This piece is one length of a status light that runs round a 750 × 550 mm robot body with 100 mm corner radii. It covers one 550 mm straight and the corner after it, and must glow evenly. It fills the 15 mm between a steel plate below and the cover's tabs above. Along the straight, LEDs at 32 mm pitch, but 44 mm apart across the straight's middle, face outward from boards 37 mm inside the body's outline, centred 9 mm above the plate. Round the corner, five more shine outward from the edge of a flat board 29 mm inside the outline, whose underside is 6 mm above the plate. Three M5 cover screws in 8 mm steel sleeves pass through the piece, 23.5 mm inside the outline, at the straight's middle and 230 mm either side. The hall is at 10 to 40 °C. Yearly need: 300.

Even light needs distance and a diffuser. I use opal acrylic, laser-cut to outline from 18 mm sheet and then faced and hollowed on the router, which leaves a 4 mm outer wall and a 4 mm floor, 32 mm wide. On the straight the light crosses about 33 mm from the board to the wall, roughly one LED pitch, so neighbouring spots overlap. Across the 44 mm at the middle they overlap less, and the light is about a quarter weaker; the two LEDs beside it must be driven a quarter brighter, which halves the dip. Round the corner the light crosses only 25 mm, so with LEDs of equal output the wall there is about half as bright again; those five must be dimmed by about a third, and the change from corner to straight still has to be judged on a first lit piece. Bosses of 16 mm stay at full height round the screws. Their holes are 9.5 mm, 0.75 mm clear of the sleeves all round. Acrylic grows about 0.06 mm per metre and kelvin more than steel, so over 230 mm and 30 K the outer holes shift 0.4 mm and stay free. The sleeves are there to take the screws' clamping force. Were the piece 15 mm high, just as high as they are, any excess would be squeezed by the screws and held fast, so it is 14.8 mm high and the sleeves stand 0.2 mm above it. Cast 15 mm sheet may be 1.9 mm thicker or thinner, which is why I face it from 18 mm. The lower outside edge is rounded 3 mm on the router.

The model, in CadQuery:

```python
"""Side band."""

import math

import cadquery as cq

LENGTH = 750
CORNER = 100
BAND_Z = 201
COVER_Z = 216
STRAIGHT_Y = LENGTH / 2 - CORNER
BAND_ROUND, BAND_GAP = 3, 0.2
BAND_PLAY = 0.2  # the steel sleeves stand this much higher, so the screws clamp them and not the acrylic
BAND_W = 32
BAND_HOLE = 9.5
BAND_WALL, BAND_FLOOR, BAND_BOSS = 4, 4, 16  # the LEDs shine across its hollow on to a thin opal wall
TAB_INSET = 23.5
COVER_TABS = ((-230, 0, 230), (-128, 128))  # each between two LEDs


def band_face(straight, width):
    """A straight along x with its outer edge on y = 0, and the corner that follows it."""
    start, end = BAND_GAP - straight / 2, straight / 2
    inner = CORNER - width
    k = math.sqrt(0.5)
    return (
        cq.Workplane("XY")
        .moveTo(start, 0)
        .lineTo(end, 0)
        .threePointArc((end + CORNER * k, CORNER - CORNER * k), (end + CORNER, CORNER))
        .lineTo(end + inner, CORNER)
        .threePointArc((end + inner * k, CORNER - inner * k), (end, width))
        .lineTo(start, width)
        .close()
    )


straight = 2 * STRAIGHT_Y
screws = COVER_TABS[0]

height, bosses = COVER_Z - BAND_Z - BAND_PLAY, [(x, TAB_INSET) for x in screws]
length = (
    band_face(straight, BAND_W)
    .extrude(BAND_FLOOR)
    .union(band_face(straight, BAND_WALL).extrude(height))
    .union(cq.Workplane("XY").pushPoints(bosses).circle(BAND_BOSS / 2).extrude(height))
    .cut(cq.Workplane("XY").pushPoints(bosses).circle(BAND_HOLE / 2).extrude(height))
)

result = (
    length.edges("<Z")
    .filter(lambda e: abs(e.Center().y) < 0.01 or e.geomType() == "CIRCLE" and e.radius() > CORNER - 1)
    .fillet(BAND_ROUND)
)
```
